Design the member that keeps the two side rails of a carrier's chassis from rolling outward near its front wheels, whose load hangs outside the rails.

Datum: the member's centre line, x across, y forward.
- The rails' inner faces are 740 mm apart, and the rails are 50 mm high.
- On rough ground one end can see a bending moment of 1.2 kN m in the vertical plane.
- Two chain guards are screwed down at x = ±224, y = -9, and two rubber mounts of a control box at x = ±120, y = -24. All are M6, driven from above, with their seats level with the rails' tops. The threaded inserts need 9 mm holes and a flat seat 13 mm across.
- A chain runs round behind the member and reaches to y = -47.
- A battery tray is welded to its front face.
- Wet and muddy; 300 a year.

The mounts settle the width. Their inserts sit 24 mm behind the centre line with a seat radius of 6.5 mm, so the flat top must reach 30.5 mm back. An 80 mm wide tube is flat to 36 mm, and its rear face at 40 mm still clears the chain by 7 mm. Its height is the rails' 50 mm.

I use 80 × 50 × 2 mm hollow section in S355, sawn square to 740 mm. With a hole taken out of the top wall, the section modulus is about 8 cm³, so 1.2 kN m gives 150 MPa, under half the yield.

Four 9 mm holes are drilled in a jig, through the top wall only. The inserts supply threads that a 2 mm wall couldn't hold, and the lower wall stays whole.

CAD program (OpenSCAD, mm):

```openscad
// Front cross member.

$fn = 96;
eps = 0.01;

SIDES = [1, -1];  // right, left
BED_L = 2400;
SPROCKET_L = 38;
SPACER_L = 14;
CHASSIS_X = 420;
RAIL = 50;
RIVET_HOLE = 9;
CROSS_L = 2 * (CHASSIS_X - RAIL);
PIVOT_CROSS_TUBE = [80, RAIL, 2];
PIVOT_CROSS_OFF = 830;
DRIVE_Y = BED_L / 2;
PIVOT_OFF = 656;
BEAM_X = 440;
BEAM_W = 70;
BEAM_MID = BEAM_X + BEAM_W / 2;
TRUNNION_L = 132;
BALL_W = 20;
BALL_XS = [BEAM_X - TRUNNION_L, BEAM_MID - SPROCKET_L / 2 - SPACER_L - BALL_W];
SHAFT_X = (BALL_XS[0] + BALL_XS[1] + BALL_W) / 2;
PRIMARY_X = 2 * SHAFT_X - BEAM_MID;
GUARD_SCREW = 165;
GUARD_SCREW_X = PRIMARY_X - 51;
MOUNT_X = 120;
MOUNT_OFF = 167;
BOX_Y = 1839;

GUARD_SCREWS = [for (s = SIDES) [s * GUARD_SCREW_X, DRIVE_Y + PIVOT_OFF + GUARD_SCREW]];
MOUNTS = [for (s = SIDES) [s * MOUNT_X, BOX_Y + MOUNT_OFF]];
CROSS_Y = DRIVE_Y + PIVOT_CROSS_OFF;
RIVET_NUTS = concat(GUARD_SCREWS, MOUNTS);

module rounded_rectangle(w, h, r) {
    offset(r = r)
        square([w - 2 * r, h - 2 * r], center = true);
}

// A sawn hollow section along x.
module tube(section, length) {
    w = section[0];
    h = section[1];
    wall = section[2];
    rotate([90, 0, 90])
        linear_extrude(height = length, center = true)
            difference() {
                rounded_rectangle(w, h, 2 * wall);
                rounded_rectangle(w - 2 * wall, h - 2 * wall, wall);
            }
}

// The holes for rivet nuts in the top wall of a cross member.
module top_holes(depth = 8) {
    for (p = RIVET_NUTS)
        translate([p[0], p[1] - CROSS_Y, RAIL / 2 - depth])
            cylinder(d = RIVET_HOLE, h = depth + eps);
}

difference() {
    tube(PIVOT_CROSS_TUBE, CROSS_L);
    top_holes();
}
```
